A sprung wheel arm has two upright steel side plates, each 5 mm thick, with 44 mm between their inner faces; their level top edges run from 226 mm ahead of the wheel axle to 44 mm behind it. This piece joins those edges and carries, on its centre line, a spring seat over the axle and two stop seats 70 and 210 mm ahead of it, each held by an M6 screw from below. The spring presses with up to 290 N and the nearer stop with up to 1,300 N, on damp indoor floors, and 40 pieces are needed a year.

The stop load decides the thickness. Across the 44 mm gap, 1,300 N spread over a seat about 25 mm wide bends the plate by 1,300 / 4 × (44 − 12.5) = 10,200 N mm. A strip as wide as the gap, less the screw hole, has 156 mm³ at 5 mm thickness, so the stress is about 66 MPa. Mild steel S235 carries that and welds to the side plates.

The piece is a flat laser blank, 270 mm long to match the plates. Its width of 49 mm covers half of each plate's edge. The other 2.5 mm on each side stays free as a ledge for the weld.

Three 6.6 mm holes on the centre line take the M6 screws. The 2 mm corner radii just break the corners.

CAD program (OpenSCAD, mm):

```openscad
// Rocker web.

$fn = 96;

CHEEK_T = 5;
INNER_CHEEK_X = 146;
OUTER_CHEEK_X = 195;
PIVOT_Y = -140;
ROCKER_NOSE_Y = -226;
ROCKER_TAIL_Y = 44;
SEAT_YS = [PIVOT_Y + 70, PIVOT_Y - 70];
CLEAR_6 = 6.6;
CORNER_R = 2;

module rounded_rectangle(size, r) {
    offset(r)
        square([size.x - 2 * r, size.y - 2 * r], center = true);
}

linear_extrude(CHEEK_T)
    difference() {
        translate([0, (ROCKER_NOSE_Y + ROCKER_TAIL_Y) / 2])
            rounded_rectangle([OUTER_CHEEK_X - INNER_CHEEK_X, ROCKER_TAIL_Y - ROCKER_NOSE_Y], CORNER_R);
        for (y = concat([0], SEAT_YS))
            translate([0, y])
                circle(d = CLEAR_6);
    }
```
